- Holds the inner end of a quadcopter's arm between two frame plates. 12,000 a year, outdoors.
- Datum: the tube's axis; "along" runs outward from the rotor centre, "across" anticlockwise from above.
- Tube: 15 mm across, 0.7 mm aluminium wall, inner end at 67.8. A 3.02 mm hole underneath at 71.5 must set its rotation.
- Three 2.7 mm motor leads leave the tube inward, one above the other. They turn aside at once, round a 6 mm spacer between the plates at (55.7, 0). Nothing may cross or chafe them.
- Plates: inner faces 12 mm above and 13 mm below the axis. M3 clearance holes above at (62.7, ±7), (92.2, 0); below at (62.7, ±7), (85, -4.4). Locating holes of 2.6 mm below at (68.5, 7), (95, -3.2).
- The lower plate has a 6.2 mm opening at (71.5, 0).
- The upper plate is 1.2 mm thick, the lower 1.5 mm. Screws are ISO 7380 M3x6, but M3x5 at (92.2, 0), where 6 mm would strike the tube, and at (85, -4.4), where it would pass the thread's end. The pinch screw is ISO 4762 M3x10, tightened to 0.4 N m: more dents the tube and cracks the socket.
- The arm must stay fast with the upper plate off.
- Motor at 260: 39 N up; in a crash, 441 N sideways.

The leads rule out a bolt through the tube, so the clamp pinches it. The socket is 15.06 mm across and 30 mm deep, slit underneath from 76 mm outward, and one M3 screw below the tube closes it. Inward of the slit the ring stays whole; there a screw from below enters the tube's hole and sets its rotation.

Behind the shoulder the bore narrows to just under 10 mm. That is less than the tube's 13.6 mm inside, so the leads stay off its cut edge, and their 8.3 mm stack still passes. Both edges of the narrow way, at 67.5 and 65.5 mm, are rounded to 0.5 mm: on sharp ones the leads could rub through where they rise from the tube and turn aside.

Two posts run from plate to plate, threaded 7 mm deep at both ends. A third screw in each plate gives a lever against the side load. Two cast pegs place the clamp, and the three lower screws hold it alone.

Die-cast A380 suits 12,000 a year and forms posts, ribs and pegs at once. It needs draft and one slide for the socket; height, bore and threads are machined. So is the round at the narrow way's inner end, which the slide could not draw past: a back-cutting mill reaches it through the mouth.

The part in CadQuery (millimetres):

```python
"""Root clamp. Pinches the tube's inner end, and is screwed to each plate by itself: no screw crosses the leads' way."""

import math
import cadquery as cq

GAP = 25
TUBE_RISE = 13
M3 = 3
M3_CLEAR = 3.2
M3_CORE = 2.5
ROOT_PAIR = [(62.7, 7), (62.7, -7)]
ROOT_OUTER = (92.2, 0)
ROOT_FOOT = (85, -4.4)
ROOT_PEGS = [(68.5, 7), (95, -3.2)]
PEG_D = 2.4
PEG_H = 2
TUBE_D = 15
PIN_SEAT = 12.5
CLAMP_START, CLAMP_SHOULDER, CLAMP_END, CLAMP_D, CLAMP_WIRE_BORE = 65.3, 67.5, 97.5, 18.4, 10
CLAMP_POST_D, CLAMP_RIB, CLAMP_BOSS_D, CLAMP_DRAFT = 6.5, 3, 6.6, 1
CLAMP_PIN, CLAMP_SLIT_END, CLAMP_LUG_START, CLAMP_PINCH, POST_THREAD, FOOT_THREAD = 71.5, 76, 81.5, 92, 7, 4.3
SOCKET_D = 19
SOCKET_PLAY = 0.06
WIRE_BORE = 12
LUG_HALF = 5.5
LUG_DROP = TUBE_RISE
SLIT_W = 2
PINCH_DROP = 10
PINCH_SPOT_D = 6
PINCH_FACE = 4.9
CAST_DRAFT = 1.5
CORE_TAPER = 0.5
LEAD_IN = 0.4
WIRE_ROUND = 0.5


def socket_bore(mouth, shoulder, end, d, wire_bore, lead_in=0):
    """A tube's seat along x, with its shoulder and the narrower way on, which keeps the leads off the tube's edge. Both edges of that way are rounded. Without a lead-in it is as cast, but for the inner round, which is milled."""
    entry = [(mouth, d / 2 + lead_in), (mouth + math.copysign(lead_in, shoulder - mouth), d / 2)] if lead_in else [(mouth, d / 2 + CORE_TAPER)]
    lip = end + math.copysign(0.2, shoulder - end)  # behind the drafted end face, so that the inner round is whole
    points = [(mouth, 0), (end, 0), (end, wire_bore / 2 + 0.3), (lip, wire_bore / 2 + 0.3), (lip, wire_bore / 2 - 0.3),
              (shoulder, wire_bore / 2 - 0.1), (shoulder, d / 2), *reversed(entry), (mouth, 0)]
    half = (
        cq.Sketch()
        .polygon(points)
        .vertices(cq.selectors.BoxSelector((mouth, 1, -1), (end, wire_bore / 2, 1)))
        .fillet(WIRE_ROUND)  # the leads bend over both edges
    )
    return cq.Workplane("XY").placeSketch(half).revolve(360, (0, 0, 0), (1, 0, 0))


def socket_slit(start, stop):
    """Parts the lug under a socket."""
    return (
        cq.Workplane("XY", origin=((start + stop) / 2, 0, -LUG_DROP))
        .slot2D(abs(stop - start), SLIT_W + 0.3)
        .extrude(LUG_DROP - WIRE_BORE / 2, taper=CAST_DRAFT)
    )


def pinch_hole(x):
    """Across the slit: thread in the far lug, clearance and spot face in the near one."""
    across = cq.Workplane("XZ", origin=(x, 0, -PINCH_DROP))
    near = cq.Workplane("XZ", origin=(x, PINCH_FACE, -PINCH_DROP))
    return (
        across.circle(M3 / 2).extrude(SOCKET_D / 2, both=True)
        .union(across.circle(M3_CLEAR / 2).extrude(-SOCKET_D / 2))
        .union(near.circle(PINCH_SPOT_D / 2).extrude(-SOCKET_D / 2))
    )


def clamp_casting():
    """The root clamp's outside as cast. x runs out from the rotor centre along the tube's axis"""
    r, top, lean = CLAMP_D / 2, GAP - TUBE_RISE, math.tan(math.radians(CAST_DRAFT))
    clamp = cq.Workplane("YZ", origin=(CLAMP_START, 0, 0)).circle(r).extrude(CLAMP_END - CLAMP_START)
    # the inner end face is drafted both ways from the middle
    tip, back = CLAMP_START + 0.01, CLAMP_START + 0.01 + lean * CLAMP_D
    clamp = clamp.intersect(
        cq.Workplane("XZ")
        .polyline([(tip, 0), (back, -CLAMP_D), (CLAMP_END + 1, -CLAMP_D), (CLAMP_END + 1, CLAMP_D), (back, CLAMP_D)])
        .close()
        .extrude(CLAMP_D, both=True)
    )

    # two posts from plate to plate, each on a rib
    post_r, rib_r = CLAMP_POST_D / 2, CLAMP_RIB / 2
    root = math.sqrt(post_r**2 - rib_r**2)  # where the rib leaves the post
    for x, y in ROOT_PAIR:
        rib = ROOT_PEGS[0][0] - x
        post = cq.Workplane("XY", origin=(x, y, 0))
        upper = (
            post.moveTo(root, -rib_r)
            .lineTo(rib, -rib_r)
            .threePointArc((rib + rib_r, 0), (rib, rib_r))
            .lineTo(root, rib_r)
            .threePointArc((-post_r, 0), (root, -rib_r))
            .close()
            .extrude(top, taper=CLAMP_DRAFT)
        )
        lower = post.circle(post_r).extrude(-TUBE_RISE, taper=CLAMP_DRAFT).union(
            post.moveTo(rib / 2, 0).slot2D(rib + CLAMP_RIB, CLAMP_RIB).extrude(-TUBE_RISE, taper=CLAMP_DRAFT)
        )
        clamp = clamp.union(upper).union(lower)

    for at, z0, z1 in ((ROOT_OUTER, r / 2, top), ((CLAMP_PIN, 0), -r / 2, -PIN_SEAT), (ROOT_FOOT, -r / 2, -TUBE_RISE)):
        clamp = clamp.union(
            cq.Workplane("XY", origin=(*at, z0)).circle(CLAMP_BOSS_D / 2).extrude(z1 - z0, taper=CAST_DRAFT)
        )

    lug_length = CLAMP_END - CLAMP_LUG_START - 0.3
    lug = cq.Sketch().rect(lug_length, 2 * LUG_HALF).vertices().fillet(1)
    clamp = clamp.union(
        cq.Workplane("XY", origin=(CLAMP_LUG_START + lug_length / 2, 0, -r / 2))
        .placeSketch(lug)
        .extrude(r / 2 - LUG_DROP, taper=CAST_DRAFT)
    )
    clamp = clamp.cut(socket_slit(CLAMP_SLIT_END, CLAMP_END + SLIT_W))

    pegs = (
        cq.Workplane("XY", origin=(0, 0, -TUBE_RISE))
        .pushPoints(ROOT_PEGS)
        .circle(PEG_D / 2)
        .extrude(-PEG_H, taper=3)
    )
    return clamp.union(pegs).edges("<Z").chamfer(LEAD_IN)


def clamp_bore(d, lead_in=0):
    return socket_bore(CLAMP_END, CLAMP_SHOULDER, CLAMP_START, d, CLAMP_WIRE_BORE, lead_in)


casting, bore, top = clamp_casting(), clamp_bore(TUBE_D + SOCKET_PLAY, LEAD_IN), GAP - TUBE_RISE
clamp = casting.cut(bore)
clamp = clamp.cut(cq.Workplane("XY").pushPoints(ROOT_PAIR).circle(M3_CORE / 2).extrude(GAP, both=True))
for z in (top, -TUBE_RISE):
    clamp = clamp.cut(
        cq.Workplane("XY", origin=(0, 0, z)).pushPoints(ROOT_PAIR).circle(M3 / 2).extrude(POST_THREAD, both=True)
    )
clamp = clamp.cut(cq.Workplane("XY", origin=(*ROOT_OUTER, 0)).circle(M3 / 2).extrude(GAP))
clamp = clamp.cut(cq.Workplane("XY", origin=(CLAMP_PIN, 0, 0)).circle(M3 / 2).extrude(-GAP))
foot = cq.Workplane("XY", origin=(*ROOT_FOOT, -TUBE_RISE))
clamp = clamp.cut(foot.circle(M3 / 2).extrude(FOOT_THREAD))
clamp = clamp.cut(foot.circle(M3_CORE / 2).extrude(FOOT_THREAD + 0.8))
clamp = clamp.cut(pinch_hole(CLAMP_PINCH))

result = clamp
```
